The lower end of a router's vertical ball screw runs in a 10 × 26 × 8 mm bearing, which this part must hold 25 mm out from a flat seat, 60 mm wide and 20 mm long, while letting it slide about 0.1 mm as the screw warms. The seat has M6 threads at mid-length, 23 mm either side of the screw. It lies between walls 12 mm high and 60.4 mm apart; the part is set against one of them, 30 mm from the screw, and against the seat's upper end. A moving plate, 45 mm out from the seat, comes down to 6.5 mm above the seat's mid-length at the end of its travel, with its wings passing 54 mm out; if its nut is unscrewed for service, this part has to catch its 140 N before the guide blocks leave their rails. Chips and dust fall on it, and the yearly need is 150.

The bearing must float, so the 26 mm bore is plain, with no shoulder. Steel expands with the bearing's ring and wears less than aluminium where the ring slides. I mill C45 from flat bar, foot, sides and bore in one set-up, and blacken it.

The body is 60 × 20 mm and 43 mm high, which leaves 5 mm over the bore and 2 mm under the moving plate. Its shoulders drop to 32.5 mm, where two M6 screws go down beside the bearing. Cross holes follow the BF12 pattern.

A boss 11 mm across and 8 mm high stands in the plate's path. Its side is 5.5 mm from mid-length, so the plate clears it by 1 mm in normal travel and lands on it when the nut is loose. Its top is 51 mm out, 3 mm under the wings. It is bevelled at the tip.

The model, in FreeCAD:

```python
"""Lower support. BF12 sizes. The bore is plain: the bearing slides in it as the screw warms.

Built lying down: the origin is on the seat at mid-length, under the screw; X points up along the screw, Z out from the seat.
"""

import math
import FreeCAD as App
import Part
from FreeCAD import Vector

SIDES = (-1, 1)
CLEAR = {3: 3.4, 5: 5.5, 6: 6.6}
CBORE = {3: 6, 5: 10, 6: 11}
EDGE = 0.5  # lead-in at both ends of the bearing's bore
AXIS_H, SUPPORT_W, SUPPORT_H, SUPPORT_TOP_W, SUPPORT_Y = 25, 60, 43, 34, 23
SUPPORT_L = 20
SUPPORT_SHOULDER = 32.5
SUPPORT_SPOT = 1
SUPPORT_CHAMFER = 1.5
SUPPORT_CROSS_H = (7, 25)
BOSS_D, BOSS_H, BOSS_BEVEL, BOSS_TAPER = 11, 8, 3, 30
FLOAT_OD = 26


def circles(part, radius):
    return [e for e in part.Edges if isinstance(e.Curve, Part.Circle) and abs(e.Curve.Radius - radius) < 1e-4]


def cross_hole(y, z, radius):
    return Part.makeCylinder(radius, SUPPORT_L, Vector(-SUPPORT_L / 2, y, z), Vector(1, 0, 0))


half = [
    (SUPPORT_W / 2, 0),
    (SUPPORT_W / 2, SUPPORT_SHOULDER),
    (SUPPORT_TOP_W / 2, SUPPORT_SHOULDER),
    (SUPPORT_TOP_W / 2, SUPPORT_H - SUPPORT_CHAMFER),
    (SUPPORT_TOP_W / 2 - SUPPORT_CHAMFER, SUPPORT_H),
]
outline = half + [(-y, z) for y, z in reversed(half)]
points = [Vector(-SUPPORT_L / 2, y, z) for y, z in outline]
profile = Part.Face(Part.makePolygon(points + points[:1]))
support = profile.extrude(Vector(SUPPORT_L, 0, 0))

support = support.cut(cross_hole(0, AXIS_H, FLOAT_OD / 2))
support = support.makeChamfer(EDGE, circles(support, FLOAT_OD / 2))

for s in SIDES:
    for h in SUPPORT_CROSS_H:
        support = support.cut(cross_hole(s * SUPPORT_Y, h, CLEAR[5] / 2))
    support = support.cut(Part.makeCylinder(CLEAR[6] / 2, SUPPORT_H, Vector(0, s * SUPPORT_Y, 0)))
    spot = Vector(0, s * SUPPORT_Y, SUPPORT_SHOULDER - SUPPORT_SPOT)
    support = support.cut(Part.makeCylinder(CBORE[6] / 2, SUPPORT_SPOT, spot))

boss = Part.makeCylinder(BOSS_D / 2, BOSS_H - BOSS_BEVEL, Vector(0, 0, SUPPORT_H))
tip = Part.makeCone(
    BOSS_D / 2,
    BOSS_D / 2 - BOSS_BEVEL * math.tan(math.radians(BOSS_TAPER)),
    BOSS_BEVEL,
    Vector(0, 0, SUPPORT_H + BOSS_H - BOSS_BEVEL),
)
support = support.multiFuse([boss, tip]).removeSplitter()

result = support
Part.show(result)
```
